A printer's head hangs on this plate, which rolls along a 20 mm square beam. From the beam's middle, at the nozzle's position (right, up), M5 axles stand at (±20, 19.8) mm and a 7.2 mm adjuster spigot turns at (-0.5, -19.8) mm, with shoulders 13.5 mm forward; the heat sink's M3 screws come from the front at (±6.5, 23.5), the cover's from above at 7.5 left and 4 right, 25.5 forward and 35.5 up, and wires pass through an 8 mm bush at (0, 14). The drive belt, 6 mm wide and 1.4 mm thick, leaves the beam's lower slot to both sides with up to 66 N, each end turned down and fitted with a 3.6 × 8.2 mm crimp, and a home switch's roller waits on the left, 13.5 mm down and 5.2 to 8.4 mm behind the middle; 2,000 a year.

Wheels, sink, cover and belt all meet at one plate, so it is 2.5 mm DC01, laser-cut with three folded tabs, tapped for the M3 screws and powder coated.

The upper tab folds forward, with its top face 35.5 mm up for the cover. Two lower tabs fold rearward under the beam, 1.5 mm clear of it. Each has a 2 mm slit, open at the rear: the belt's end is pushed in, and its crimp is too wide to pull through. The tabs end 7 mm behind the beam's middle, so the left one's edge also meets the switch's roller, 26 mm from the nozzle's axis.

The lower tabs are only 8 mm wide, as they are cut from beside the strip that carries the lower wheel. If a crimp pulls up with the full 66 N, the neck at the fold bends to 66 × 14.75 / 8.3 = 117 MPa, and the belt's sideways pull twists it as well. Yielding can't be ruled out, so this needs a pull test.

CAD program (CadQuery, mm):

```python
"""Head plate. Carries three wheels and the sink; a tab folded forward takes the shroud. Two folded rearward lie under the beam, slit for the ends of the belt.
The nozzle's axis is at x = 0, and the beam's middle at y = -26, z = 0; -Y is forward."""

import cadquery as cq

SHEET = 1
PLATE, PLATE_R = 2.5, 2  # thickness, inner bend radius
PLATE_BEND = PLATE + PLATE_R
CELL = 20
HALF_CELL = CELL / 2
HEAD_BUSH = (5, 8)
BELT_W = 6
BELT_SLIT = 2
WHEEL_D = 23
WHEEL_BITE = 1.7
BEARING_625 = (5, 16, 5)
WHEEL_WEB = 1
SPACER_L = 8
SPACER_BORE = 5.2
WHEEL_STACK = 2 * BEARING_625[2] + WHEEL_WEB
WHEEL_OFF = WHEEL_D / 2 - WHEEL_BITE  # axle from the face of the rail
PLATE_OFF = WHEEL_STACK / 2 + SPACER_L  # plate from the middle of the rail
ECCENTRIC = 0.5
ECCENTRIC_HOLE = 7.4
BEAM_Y = -(PLATE_OFF + PLATE + HALF_CELL)
HEAD_PLATE_Y = BEAM_Y - PLATE_OFF - PLATE
HEAD_HALF, HEAD_WHEEL_X, HEAD_WHEEL_Z = 26, 20, HALF_CELL + WHEEL_OFF
HEAD_TAB_W, HEAD_TAB_END, HEAD_TAB_Z, HEAD_TOP_TAB, HEAD_EAR = 8, -19, -11.5, (-11.5, 8), (29, 32)
HEAD_TAB_X = HEAD_HALF - HEAD_TAB_W / 2
SHROUD_TOP = 36.5
SHROUD_SCREWS = [(-7.5, -51.5), (4, -51.5)]
HEAD_BUSH_Z = 14
SINK_Z = (-7.5, 28)
SINK_HEAD = 9
SINK_SCREW_X = 6.5
SINK_SCREWS = [(k * SINK_SCREW_X, SINK_Z[1] - SINK_HEAD / 2) for k in (-1, 1)]


def sheet(workplane, points, t, holes=()):
    """A sheet through (x, y) or (x, y, corner radius), less holes given as (diameter, centres)."""
    body = workplane.polyline([p[:2] for p in points]).close().extrude(t)
    for x, y, radius in (p for p in points if len(p) == 3):
        corner = workplane.plane.toWorldCoords((x, y, t / 2)).toTuple()
        body = body.edges(cq.selectors.NearestToPointSelector(corner)).fillet(radius)
    for d, centres in holes:
        body = body.pushPoints(centres).circle(d / 2).cutThruAll()
    return body


rear, tab, top_tab, (ear_x, ear_z) = HEAD_PLATE_Y + PLATE, HEAD_HALF - HEAD_TAB_W, HEAD_TOP_TAB, HEAD_EAR
low, top = PLATE_R + HEAD_TAB_Z, SHROUD_TOP - SHEET
side = [(tab - PLATE, -27, 5), (tab - PLATE, low + 1.5), (tab, low + 1.5), (tab, low), (HEAD_HALF, low), (HEAD_HALF, 10, 3), (ear_x, 14, 3), (ear_x, ear_z, 7)]
relief = lambda x, way: [(x + way * PLATE, ear_z, 1.5), (x + way * PLATE, top - PLATE_BEND - 1.5), (x, top - PLATE_BEND - 1.5), (x, top - PLATE_BEND)]
plate = sheet(
    cq.Workplane("XZ", origin=(0, rear, 0)),
    side + relief(top_tab[1], 1) + relief(top_tab[0], -1)[::-1] + [(-p[0], *p[1:]) for p in reversed(side)],
    PLATE,
    [(SPACER_BORE, [(x, HEAD_WHEEL_Z) for x in (-HEAD_WHEEL_X, HEAD_WHEEL_X)]), (ECCENTRIC_HOLE, [(-ECCENTRIC, -HEAD_WHEEL_Z)]), (3, SINK_SCREWS), (HEAD_BUSH[1], [(0, HEAD_BUSH_Z)])],
)

top_bend = (
    cq.Workplane("XY", origin=(top_tab[0], HEAD_PLATE_Y, top - PLATE_BEND))
    .rect(top_tab[1] - top_tab[0], PLATE, centered=False)
    .revolve(90, (0, -PLATE_R, 0), (1, -PLATE_R, 0))
)
root = HEAD_PLATE_Y - PLATE_R
shroud_tab = sheet(
    cq.Workplane("XY", origin=(0, 0, top)),
    [(top_tab[0], root), (top_tab[1], root), (top_tab[1], -56, 2), (top_tab[0], -56, 2)],
    -PLATE,
    [(3, SHROUD_SCREWS)],
)

near, far, floor = HEAD_TAB_X - BELT_SLIT / 2, HEAD_TAB_X + BELT_SLIT / 2, BEAM_Y - BELT_W / 2
fork = [(tab, rear + PLATE_R), (HEAD_HALF, rear + PLATE_R), (HEAD_HALF, HEAD_TAB_END), (far, HEAD_TAB_END, 1), (far, floor), (near, floor), (near, HEAD_TAB_END, 1), (tab, HEAD_TAB_END)]
belt_tab = (
    cq.Workplane("XY", origin=(tab, HEAD_PLATE_Y, low))
    .rect(HEAD_TAB_W, PLATE, centered=False)
    .revolve(90, (0, PLATE_BEND, 0), (1, PLATE_BEND, 0))
    .union(sheet(cq.Workplane("XY", origin=(0, 0, HEAD_TAB_Z)), fork, -PLATE))
)

result = plate.union(top_bend).union(shroud_tab).union(belt_tab).union(belt_tab.mirror("YZ"))
```
